A switch hangs on busbars by plastic hooks made for bars 10 mm thick, and where the bars are only 5 mm thick this part fills each hook; it must come off again by hand. Taking the bar's front face and upper edge as datum, the hook's bearing face stands 10 mm back, is upright for 1.5 mm and then slopes to 11.1 mm back at 8.9 mm down; the narrowest hook is 16.2 mm wide and 22.5 mm deep to its rear face, with a hole in the bearing face 6.6 mm wide from 2.0 to 4.5 mm down, and a channel of the same width along its underside from 7.8 mm down. A sprung foot presses the bar against the part with 85 N, and the bar drags upward along it as the switch is slid down.

The bar must meet the same lead-in as in an empty hook, so the filler is a slab 5 mm thick that repeats the hook's slope on its front. At 14 mm it is narrower than the narrowest hook, and one part suits every hook.

Two features hold it. A peg, 6 mm wide and 2.6 mm long, enters the hole and takes the bar's drag. A tail, 1.3 mm thick, runs along the channel and snaps up behind the hook's rear face. To pass, its end bends by about 0.55 mm over a free length of 11.5 mm, a strain of 1.5 × 1.3 × 0.55 / 11.5² = 0.8%, which glass-filled PA6 stands. Pressing the end down frees it.

It is injection moulded and parted in its middle plane, with draft to both sides. A pocket in each side leaves a 1.6 mm web, so the slab does not sink.

The model, in CadQuery:

```python
"""Bar spacer. Fills a hook for 5 mm bars. Its peg takes the bar's drag, and its tail snaps behind the hook."""

import math

import cadquery as cq

DRAFT = 0.5
THICK_BAR = 10
THIN_BAR = 5
HOOK_Y = 22.5
HOOK_DROP = 9.7
LEAD_IN = ((0, -1.5), (1.1, 0.8 - HOOK_DROP), (1.8, -HOOK_DROP))  # of the faces that bear on the bar
SPACER_W, TAIL_W, SPACER_PEG, SPACER_TAIL, PEG_L = 14, 6, (-4.3, -2.2), (-9.3, -8), 2.6


def box(u0, u1, v0, v1):
    return (u0, v0), (u1, v0), (u1, v1), (u0, v1)


def prism(x, amount, outline, lean):
    """Extrudes a counter-clockwise outline (y, z) from x. With lean, the draft, it narrows on its way; if it is negative it widens."""
    inset = amount * math.tan(math.radians(lean))
    points = [cq.Vector(y, z) for y, z in outline]
    near, far = [], []
    for i, point in enumerate(points):
        a = (point - points[i - 1]).normalized()
        b = (points(i + 1) if callable(points) else points[(i + 1) % len(points)]) - point
        b = b.normalized()
        end = point + (b - a) * (inset / a.cross(b).z)  # the corner where both drafted sides meet
        near.append(cq.Vector(x, point.x, point.y))
        far.append(cq.Vector(x + amount, end.x, end.y))
    sides = [[near[i - 1], near[i], far[i], far[i - 1]] for i in range(len(near))]
    faces = [cq.Face.makeFromWires(cq.Wire.makePolygon(corners, close=True)) for corners in (near, far, *sides)]
    return cq.Workplane(obj=cq.Solid.makeSolid(cq.Shell.makeShell(faces)))


low, high = SPACER_TAIL
thin, thick = ([(bar, -0.3), *[(bar + y, z) for y, z in LEAD_IN]] for bar in (THIN_BAR, THICK_BAR))
peg = box(THICK_BAR - 1, THICK_BAR + PEG_L, *SPACER_PEG)
tail = ((THICK_BAR, low), (HOOK_Y + 1.8, low), (HOOK_Y + 1.8, high), (HOOK_Y + 0.4, high + 0.75), (HOOK_Y + 0.05, high + 0.75), (HOOK_Y + 0.05, high), (THICK_BAR, high))
pocket = ((6.6, -1.8), (7.4, -7.5), (9.3, -7.5), (8.5, -1.8))

# One half, from the middle to the side, then its mirror image
spacer = (
    prism(0, SPACER_W / 2, thin + thick[::-1], DRAFT)
    .union(prism(0, TAIL_W / 2, peg, DRAFT))
    .union(prism(0, TAIL_W / 2, tail, DRAFT))
    .cut(prism(0.8, SPACER_W / 2, pocket, -DRAFT))
    .mirror("YZ", union=True)
)

result = spacer
```
